A drone's front leg is bolted under its 2.5 mm aluminium floor by a 50 x 54 mm flange, 8 mm thick, and the screws need something solid to bite on inside. They are four M5 x 16, at x = ±17 and y = ±22 mm from the flange's centre, with x pointing outward along the leg. A hard landing pushes up with 470 N about 140 mm from that centre. Inside, a side wall's face passes 33.3 mm from the centre, square to a line 43.3° from x toward +y, and an arm socket's flank runs from (23,−29) to (−38,−39). The aircraft has two such places, so 80 a year.

The floor alone would give an M5 screw three turns of thread and would flex round each head. A 6 mm plate inside gives nearly seven turns, since a 16 mm screw has 5.5 mm left after flange and floor. It also doubles the floor over the leg.

On the landing load, 470 N x 140 mm = 66 N m. Even if two screws 34 mm away took it alone, each would pull about 1 kN, which M5 in 6061-T6 holds.

The plate is 54 mm wide, like the flange. Outward it stops at 23 mm, where its corner, rounded to 6 mm, clears the side wall by 0.5 mm. Inward there is room, so it runs to 38 mm and spreads the load further into the floor. It is laser-cut, with the four threads tapped in a jig, then tumbled and anodised.

The model, in CadQuery:

```python
"""Leg plate."""

import cadquery as cq

THICK = 6
LEG_FLANGE = (50, 54)
LEG_BOLT = (17, 22)
LEG_PLATE = (38, 23)  # how far the doubler inside reaches toward the body's middle, and outward
SQUARE = [(1, 1), (1, -1), (-1, 1), (-1, -1)]

plate = (
    cq.Workplane("XY")
    .center((LEG_PLATE[1] - LEG_PLATE[0]) / 2, 0)
    .rect(sum(LEG_PLATE), LEG_FLANGE[1])
    .extrude(THICK)
    .edges("|Z")
    .fillet(6)
)

holes = (
    cq.Workplane("XY")
    .pushPoints([(a * LEG_BOLT[0], b * LEG_BOLT[1]) for a, b in SQUARE])
    .circle(5 / 2)
    .extrude(THICK)
)

result = plate.cut(holes)
```
